Two Ø5 leads cross a robot's bending wrist joint through its hollow reducer, and must never touch the parts that spin there at up to 4,000 rpm. This piece shields them and is carried by the tilting housing alone, which swings ±125° and has a Ø25 hole through 7 mm of wall. Measured from that wall's outer side, which is the floor of a recess Ø39 across and 2 mm deep, the spinning bore of Ø29 runs from 1 to 65 mm, then widens to Ø43 as far as 71 mm, with screw heads that reach in to Ø30, and a fixed sheet guard with a Ø27 hole follows from 73 to 74.5 mm. The leads rub as the joint moves; 400 a year.

One end is held and the other stands free inside a spinning bore, so the shield must be straight, stiff and light. It is turned from aluminium bar, with a smooth bore because the leads rub on it.

Outside it is Ø25, which keeps 2 mm from the spinning bore and 1 mm from the guard. Inside it is Ø20, with ample room for two Ø5 leads to twist. That leaves a wall of 2.5 mm.

It reaches 75 mm from the wall, just past the guard, so no lead can slip in between. The other end has a seat of Ø24.96, 7 mm long, which is bonded into the housing's hole. A collar of Ø27, 2 mm thick, stops against the recess floor and sets the depth, and still clears the spinning bore by 1 mm. Both mouths are chamfered 0.8 mm, to spare the leads.

The model, in FreeCAD:

```python
"""Cable liner. z = 0 is its free end; the recess floor of the housing lies at z = 75, and the seat runs on from there to z = 82."""

import FreeCAD as App
import Part
from FreeCAD import Vector


PLAY = 0.04
GUIDE_D = 25
LINER_BORE, LINER_LENGTH, LINER_SEAT, LINER_COLLAR = 20, 82, 7, 27  # bore, whole length, length of the seat, collar's diameter


def turned(profile):
    """A solid of revolution about z from (r, z) points."""
    points = [Vector(r, 0, z) for r, z in profile]
    face = Part.Face(Part.makePolygon(points + points[:1]))
    return Part.makeSolid(face.revolve(Vector(0, 0, 0), Vector(0, 0, 1), 360))


LINER_OUTSIDE = [(GUIDE_D / 2 - 0.5, 0), (GUIDE_D / 2, 0.5), (GUIDE_D / 2, LINER_LENGTH - LINER_SEAT - 2), (LINER_COLLAR / 2, LINER_LENGTH - LINER_SEAT - 2), (LINER_COLLAR / 2, LINER_LENGTH - LINER_SEAT),
                 ((GUIDE_D - PLAY) / 2, LINER_LENGTH - LINER_SEAT), ((GUIDE_D - PLAY) / 2, LINER_LENGTH - 1), (GUIDE_D / 2 - 0.5, LINER_LENGTH)]
LINER_INSIDE = [(LINER_BORE / 2 + 0.8, LINER_LENGTH), (LINER_BORE / 2, LINER_LENGTH - 0.8), (LINER_BORE / 2, 0.8), (LINER_BORE / 2 + 0.8, 0)]

liner = turned(LINER_OUTSIDE + LINER_INSIDE)

result = liner
Part.show(result)
```
